Design the half case for the fixed part of a split current transformer. Two identical halves close on the mid-plane; 40,000 a year. Datum: window centre, mid-plane; mm.

- Window 80 x 120, open at y = -60, where a pull-off yoke joins. Its cavity reaches x = ±70, y = -90 and 14.6 from the mid-plane. Two 4 mm pins cross it at (±63.5, -76.5); our half must enter and be pinned. The yoke's core passes between, 126 wide at most, its outer corners rounded to 17 to clear the pins.
- U core, 12 x 18 section, legs at x = ±56, back at y = 76. Each leg carries a coil 104 long, 22.7 wide and 28.7 thick, with a 3 mm rubber cushion at each end.
- M4 clamp nuts at (±48, 0 and ±39) and (0, 68), screw axes 21.4 from the mid-plane, thrust 250 N away from the window.
- Two terminals at x = ±17.8, contact at y = 92, each with two 5 x 1.2 necks 13.2 apart. A snap-on cover, 25.6 deep, sits over them.

720 V, V-0, air to 50 °C.

At 40,000 a year this is a moulding, in PC V0 for flame rating and toughness. The rim has a lip on the right and a rebate on the left, so a shell turned over fits its twin, and an energy director on the lip makes the weld. Most walls are 2 mm.

Two tongues, 20.3 wide and 24 long, reach into the yoke, 0.2 below its floor. Each has a post beside the pin that meets its twin's, so clamping the pin does not squeeze the case. The posts start at the pin's axis, clear of the yoke's core. A thin lap beside each tongue covers the split towards the window.

Each boss has a pocket 7.1 wide with a vee floor that keys the nut. The screw's arches open through the floor with 3° of flare, so the tool needs no slides. Sloping gussets carry the 250 N into the face. Thin ribs cradle the core, and slots at the seam close round the terminal necks.

The model, in CadQuery:

```python
"""Body shell."""

from math import cos, radians, tan
import cadquery as cq

WINDOW_X, WINDOW_Y = 40, 60  # from the window's middle; it takes bars to 100 x 10
LEG, LIMB, YOKE = 32, 27, 32
SIDE, TOP, BOTTOM = WINDOW_X + LEG, WINDOW_Y + LIMB, -WINDOW_Y - YOKE
HALF, CORNER_R, WINDOW_R, EDGE_R = 17, 6, 0.5, 0.8
WALL, ROOT_R = 2, 0.5
BORDER_H, BORDER_OUT, BORDER_IN = 0.4, 2, 3
FACE = HALF - BORDER_H
FLOOR = FACE - WALL
DRAFT, RIB_DRAFT, SHUT_OFF = 1, 0.5, 3
SNUG, FIT, PLAY = 0.1, 0.2, 0.3
STEP_W, STEP_H, STEP_PLAY = 1, 1.2, 0.1  # stepped weld seam
DIRECTOR_W, DIRECTOR_H, DIRECTOR_FLANK = 0.5, 0.3, 35  # energy director on the lip; it melts into the other shell
P_FRAME, S_FRAME, S_FRAME_X, FRAME_INSET, FRAME_W, FRAME_H = (11, 7.5), (8, 6), 20.5, 6.5, 1, 0.3
BOSS_W, BOSS_D, BOSS_H, BOSS_BACK, BOSS_PITCH = 12.6, 8.6, 9, 8, 39
POCKET_W, POCKET_D, POCKET_FLOOR = 7.1, 3.3, 0.7
ARCH_W, CLAMP_AXIS = 4.4, 4.8
GUSSET_T, LEG_GUSSET, END_GUSSET = 2.2, 14.5, 6.3
CORE_T = 12
CORE_W = 18
CORE_R = 5
CORE_PLAY = 0.8
LEG_X = WINDOW_X + LEG / 2
CORE_TOP = 64
CORE_BOTTOM = -71
CORE_COAT = 0.2  # epoxy on the closing core, but for its ground faces, insulates it from the cross screws
RIB_T, RIB_TIP, CRADLE = 1.3, 6.2, CORE_W / 2 + CORE_COAT + PLAY
BOSS_RIB_X = (BOSS_W - RIB_T) / 2  # under the flanks of an end boss
LIMB_RIB_X = 36
TAPE_T = 0.25
BOBBIN_L = 104
CUSHION_T = 3
LEG_RIB_Y = (BOBBIN_L + RIB_T) / 2 + CUSHION_T + FIT
PIN_X = 63.5
PIN_Y = -76.5
PIN_HOLE = 4.3
TONGUE_W, TONGUE_L, TONGUE_T, TONGUE_R, TONGUE_TOP = 20.3, 24, 3, 4, FLOOR - FIT
WEB_X, POST_X, POST_L, POST_R = 67.3, PIN_X, 9, 1.5  # a tongue's edge web, and its post under the thumb nut, clear of the largest core
TONGUE_X = SIDE - WALL - PLAY - TONGUE_W / 2
LAP_X, LAP_T, LAP_L, LAP_R = 46.8, 2.2, 4.5, 1  # a welded wall that laps the split between bar and core
RAIL_L, RAIL_H, CREST_L, CREST_H, RAIL_IN = 58, 4.8, 27.5, 7.3, 13
SEAT = TOP + 0.5  # the floor between the rails
TERMINAL_X = 17.8
CHEEK_H = 3  # ribs that trap a terminal's nut
STRIP_T = 1.2
STRIP_R = 1.2
FLAT_L = 9.6
NECK_W = 5
SCREW_HOLE = 4.3
TAG_X = FLAT_L / 2 + STRIP_R + STRIP_T
COVER_HALF = RAIL_IN - FIT
COVER_Y = SEAT + COVER_HALF * tan(radians(RIB_DRAFT))
SEAL_W, SEAL_H = 2, 1.2  # the seal wire runs through the lug and back through both rails
BARB_W = 9
BARB_OUT = 0.9
BARB_L = 2.4
NUT_AF = 7
BOTH = (-1, 1)


def rounded(places, length, width, radius):
    return cq.Sketch().push(places).rect(length, width).reset().vertices().fillet(radius)


def drafted(length, width, root, tip, draft):
    """A block that narrows by its draft from root to tip."""
    lean = 2 * abs(tip - root) * tan(radians(draft))
    return (
        cq.Workplane(origin=(0, 0, root))
        .rect(length, width)
        .workplane(offset=tip - root)
        .rect(length - lean, width - lean)
        .loft(ruled=True)
    )


def core_ring(grow, depth):
    width, height = 2 * LEG_X - CORE_T, CORE_TOP - CORE_BOTTOM
    middle = [(0, CORE_BOTTOM + height / 2)]
    outer, inner = [
        cq.Workplane()
        .placeSketch(rounded(middle, width + 2 * out, height + 2 * out, CORE_R + out))
        .extrude(depth, both=True)
        for out in (CORE_T + grow, -grow)
    ]
    return outer.cut(inner)


def body_outline(inset=0):
    side, top, foot = SIDE - inset, TOP - inset, -WINDOW_Y + inset
    window_x, window_y = WINDOW_X + inset, WINDOW_Y + inset
    return (
        cq.Sketch()
        .polygon([
            (-side, foot), (-window_x, foot), (-window_x, window_y), (window_x, window_y),
            (window_x, foot), (side, foot), (side, top), (-side, top), (-side, foot),
        ])
        .vertices(">>Y[-2]").fillet(WINDOW_R + inset)
        .reset()
        .vertices(">Y").fillet(CORNER_R - inset)
        .reset()
    )


LEG_BOSSES = [
    cq.Location((s * (WINDOW_X + BOSS_BACK), n * BOSS_PITCH, FACE), (0, 0, 90 - 90 * s))
    for s in BOTH for n in (-1, 0, 1)
]
LIMB_BOSS = cq.Location((0, WINDOW_Y + BOSS_BACK, FACE), (0, 0, 90))
PINS = [(s * PIN_X, PIN_Y) for s in BOTH]


def boss(gusset):
    height = BOSS_H + BORDER_H
    lean = height * tan(radians(SHUT_OFF))
    gussets = (
        cq.Workplane()
        .pushPoints([(gusset / 2, s * (BOSS_W - GUSSET_T) / 2) for s in BOTH])
        .rect(gusset + WALL, GUSSET_T)
        .extrude(height, taper=SHUT_OFF)
    )
    slope = (
        cq.Workplane("XZ")
        .polyline([(0, 0), (gusset, 0), (BOSS_D / 2 - lean, height), (0, height)])
        .close()
        .extrude(BOSS_W, both=True)
    )
    block = cq.Workplane().rect(BOSS_D, BOSS_W).extrude(height, taper=SHUT_OFF)
    # the pocket ends in a vee
    vee = (
        cq.Workplane("YZ", origin=(0, 0, POCKET_FLOOR + height))
        .transformed(rotate=(0, 0, 90))
        .polygon(6, 2 * height)
        .extrude(BOSS_D, both=True)
    )
    pocket = drafted(POCKET_D, POCKET_W, POCKET_FLOOR, POCKET_FLOOR + height, -RIB_DRAFT).intersect(vee)
    return gussets.intersect(slope).union(block).cut(pocket)


def boss_arches():
    """The screw's way through a boss: open into the case on each side of the nut's seat."""
    crown = CLAMP_AXIS + ARCH_W / 2 + FIT
    axis = CLAMP_AXIS + WALL
    foot = ARCH_W / 2 + axis * tan(radians(SHUT_OFF))  # flared to leave its mould
    way = (
        cq.Workplane("YZ", origin=(0, 0, -WALL))
        .moveTo(-foot, 0)
        .lineTo(foot, 0)
        .lineTo(ARCH_W / 2, axis)
        .threePointArc((0, axis + ARCH_W / 2), (-ARCH_W / 2, axis))
        .close()
        .extrude(BOSS_D / 2, both=True)
    )
    return way.cut(drafted(POCKET_D, BOSS_W, crown, -WALL, SHUT_OFF))


def frames(places, size):
    face = cq.Workplane(origin=(0, 0, FACE))
    opening = face.pushPoints(places).rect(*(side - 2 * FRAME_W for side in size)).extrude(FRAME_H)
    return (
        cq.Workplane(origin=(0, 0, FACE))
        .placeSketch(rounded(places, *size, FRAME_W / 2))
        .extrude(FRAME_H)
        .cut(opening)
    )


def case_half():
    """A solid half case with its raised borders."""
    half = (
        cq.Workplane()
        .placeSketch(body_outline())
        .extrude(HALF, taper=DRAFT)
        .faces(">Z").edges().fillet(EDGE_R)
    )
    outer = rounded(
        [(0, (TOP + BOTTOM) / 2)], 2 * (SIDE - BORDER_OUT), TOP - BOTTOM - 2 * BORDER_OUT, CORNER_R - BORDER_OUT
    )
    inner = rounded([(0, 0)], 2 * (WINDOW_X + BORDER_IN), 2 * (WINDOW_Y + BORDER_IN), WALL)
    recess, island = [
        cq.Workplane(origin=(0, 0, FACE)).placeSketch(sketch).extrude(BORDER_H) for sketch in (outer, inner)
    ]
    return half.cut(recess.cut(island))


def half_rim(side, outer, inner, height):
    """The band between two insets of the outline, on the left (-1) or the right (1)."""
    return (
        cq.Workplane()
        .placeSketch(body_outline(outer))
        .extrude(height)
        .cut(cq.Workplane().placeSketch(body_outline(inner)).extrude(height))
        .intersect(cq.Workplane().center(side * SIDE + PLAY, 0).rect(2 * SIDE, 4 * TOP).extrude(height))
    )


def director(root, depth):
    """An energy director that hangs from depth below the seam."""
    return root.extrude(DIRECTOR_H, taper=DIRECTOR_FLANK, combine=False).mirror("XY", (0, 0, -depth / 2))


def hollowed(form, bosses):
    """Cores a half case out; its rim has a lip on the right and a rebate on the left."""
    room = (
        cq.Workplane()
        .placeSketch(body_outline(WALL))
        .extrude(FLOOR, taper=DRAFT)
        .faces(">Z").edges().fillet(ROOT_R)
    )
    melt = half_rim(1, (STEP_W + WALL - DIRECTOR_W) / 2, (STEP_W + WALL + DIRECTOR_W) / 2, -STEP_H)
    shell = (
        form.cut(room)
        .cut(half_rim(-1, STEP_W - STEP_PLAY, WALL + PLAY, STEP_H))
        .union(half_rim(1, STEP_W, WALL, -STEP_H))
        .union(director(melt.faces(">Z").wires().toPending(), STEP_H))
    )
    arches = boss_arches().val()
    for place in bosses:
        shell = shell.cut(arches.moved(place))
    pins = (
        cq.Workplane()
        .pushPoints(PINS)
        .circle(PIN_HOLE / 2 + FACE * tan(radians(RIB_DRAFT)))
        .extrude(HALF, taper=RIB_DRAFT)
    )
    return shell.cut(pins)


def body_form():
    """The outside of a body shell: bosses, and the blocks for terminal rail, tongues and laps."""
    leg_boss, end_boss = boss(LEG_GUSSET).val(), boss(END_GUSSET).val()
    form = case_half()
    for place in LEG_BOSSES:
        form = form.union(leg_boss.moved(place))
    form = (
        form.union(end_boss.moved(LIMB_BOSS))
        .union(frames([(0, TOP - FRAME_INSET)], P_FRAME))
        .union(frames([(s * S_FRAME_X, TOP - FRAME_INSET) for s in BOTH], S_FRAME))
    )
    for length, height in ((RAIL_L, RAIL_H), (CREST_L, CREST_H)):
        form = form.union(
            cq.Workplane().center(0, TOP).rect(length, 2 * height).extrude(RAIL_IN + WALL, taper=SHUT_OFF)
        )
    tongues = rounded([(s * TONGUE_X, -WINDOW_Y) for s in BOTH], TONGUE_W, 2 * TONGUE_L, TONGUE_R)
    laps = rounded([(s * (LAP_X + LAP_T), -WINDOW_Y) for s in BOTH], 2 * LAP_T, 2 * LAP_L, LAP_R)
    for sketch in (tongues, laps):
        form = form.union(cq.Workplane().placeSketch(sketch).extrude(TONGUE_TOP, taper=SHUT_OFF))
    tip_y = -WINDOW_Y - TONGUE_L + TONGUE_TOP * tan(radians(SHUT_OFF))
    lead_in = (
        cq.Workplane()
        .box(2 * SIDE, TONGUE_T / 2, TONGUE_T / 2)
        .rotate((0, 0, 0), (1, 0, 0), 45)
        .translate((0, tip_y, TONGUE_TOP))
    )
    return form.cut(lead_in)


def ribs(places, length, width, tip=RIB_TIP, root=FLOOR):
    """Ribs that rise from a shell's floor and stop short of the seam, where the leads pass."""
    rib = drafted(length, width, root, tip, RIB_DRAFT).val()
    return cq.Workplane().pushPoints(places).eachpoint(lambda place: rib.moved(place))


shell = hollowed(body_form(), LEG_BOSSES + [LIMB_BOSS])

# room under the rail
shell = shell.cut(
    cq.Workplane().center(0, SEAT + LIMB / 2).rect(2 * SIDE, LIMB).extrude(RAIL_IN, taper=RIB_DRAFT)
)

# room under the tongues; webs and posts meet those of the other shell
tongue_room = (
    cq.Sketch()
    .polygon([
        (LAP_X + LAP_T, BOTTOM),
        (SIDE, BOTTOM),
        (SIDE, PIN_Y - POST_L / 2),
        (POST_X, PIN_Y - POST_L / 2),
        (POST_X, PIN_Y + POST_L / 2),
        (WEB_X, PIN_Y + POST_L / 2),
        (WEB_X, -WINDOW_Y),
        (LAP_X + LAP_T, -WINDOW_Y),
        (LAP_X + LAP_T, BOTTOM),
    ])
    .vertices(">>X[-3]").fillet(POST_R)
    .reset()
)
shell = shell.cut(
    cq.Workplane()
    .placeSketch(tongue_room)
    .extrude(TONGUE_TOP - TONGUE_T, taper=RIB_DRAFT)
    .mirror("YZ", union=True)
)

lap_weld = (
    cq.Workplane()
    .center(LAP_X + LAP_T / 2, ROOT_R - WINDOW_Y - LAP_L + (LAP_L + STEP_W) / 2)
    .rect(DIRECTOR_W, LAP_L + STEP_W)
)
shell = (
    shell.union(director(lap_weld, 0))
    .union(ribs([(s * LEG_X, t * LEG_RIB_Y) for s in BOTH for t in BOTH], LEG - WALL, RIB_T))
    .union(ribs([(s * LIMB_RIB_X, WINDOW_Y + LIMB / 2) for s in BOTH], RIB_T, LIMB - WALL))
    .cut(core_ring(CORE_PLAY, CRADLE).translate((0, -CORE_PLAY, 0)))  # the core's back bears on the ribs
    .union(ribs([(s * BOSS_RIB_X, WINDOW_Y + LIMB / 2) for s in BOTH], RIB_T, LIMB - WALL, CRADLE + 2 * TAPE_T))
)

for x in (-TERMINAL_X, TERMINAL_X):  # the nut's cheeks and stop; notches for the screw and the terminal's necks
    cheeks = [(x + s * (NUT_AF + WALL) / 2, TOP + CHEEK_H / 2) for s in BOTH]
    screw = cq.Workplane("XZ", origin=(x, TOP, 0)).circle(SCREW_HOLE / 2 + FIT).extrude(1.5 * WALL, both=True)
    necks = (
        cq.Workplane()
        .pushPoints([(x + s * (TAG_X - STRIP_T / 2), TOP) for s in BOTH])
        .box(STRIP_T + 2 * SNUG, 3 * WALL, NECK_W + 2 * SNUG)
    )
    shell = (
        shell.union(ribs(cheeks, WALL + SNUG, CHEEK_H, 0, RAIL_IN))
        .union(ribs([(x, TOP + CHEEK_H / 2)], RIB_T, CHEEK_H, POCKET_W / 2 / cos(radians(30)), RAIL_IN))
        .cut(screw)
        .cut(necks)
    )

# recess for the cover's barb, and the seal wire's eye
for size in ((BARB_W + 2 * PLAY, BARB_L, BARB_OUT), (SEAL_W, SEAL_H, WALL)):
    shell = shell.cut(cq.Workplane(origin=(0, COVER_Y, RAIL_IN)).box(*size, centered=(True, False, False)))

result = shell
```
